- Stiffens the bracket plate on which a lift cylinder stands, so that the plate can't tip away from its bulkhead.
- Datum: the corner between the bulkhead's rear face and the plate's underside. The plate reaches 91 mm out.
- The cylinder presses down with up to 26.1 kN, 53 mm from the bulkhead, midway between two gussets.
- On the bulkhead's other side, in line with each gusset, an upright wall 10 mm thick meets it.
- A moving frame passes below. Its screw heads rise to 63 mm under the plate, between 70 and 80 mm from the bulkhead.
- Indoors; 400 a year.

The tipping moment is 26.1 kN × 53 mm = 1.38 kN m, so each gusset takes 0.69. A laser-cut S235 triangle, welded to plate and bulkhead, is enough. I make it 10 mm thick, like the wall behind the bulkhead, so that the force runs straight through the thin sheet into that wall's edge.

At the bulkhead it is 65 high. Counted without the plate above it, the section has 10 × 65²/6 = 7040 mm³, which gives 98 MPa.

It reaches 85 mm out, 6 short of the plate's edge. The lower edge climbs to a toe 10 mm high. A full rectangle 65 deep would meet the rising screw heads at 63; the slope leaves about 45 mm above them. Both lower corners are blunt, which leaves the weld some metal to run round.

The part in FreeCAD (millimetres):

```python
"""Gusset. Carries the cylinder's thrust from the bracket plate (GUIDE) through the bulkhead (WALL) into the upright wall behind it (TOWER).

X runs out from the bulkhead, Y up, and Z through the thickness. The brief's datum corner lies at X -105, Y 310.
"""

import FreeCAD as App
import Part
from FreeCAD import Vector

WALL_Y = -105
TOWER_T = 10
GUIDE_ZS = (310, 570)
GUIDE_REAR = -14
GUSSET_H = 65


def outline(*corners):
    """A polygon of (x, y)."""
    points = [Vector(x, y, 0) for x, y in corners]
    return Part.Face(Part.makePolygon(points + points[:1]))


z, y = GUIDE_ZS[0], GUIDE_REAR - 6
profile = outline((WALL_Y, z), (WALL_Y, z - GUSSET_H), (WALL_Y + 10, z - GUSSET_H), (y, z - 10), (y, z))

result = profile.extrude(Vector(0, 0, TOWER_T))
Part.show(result)
```
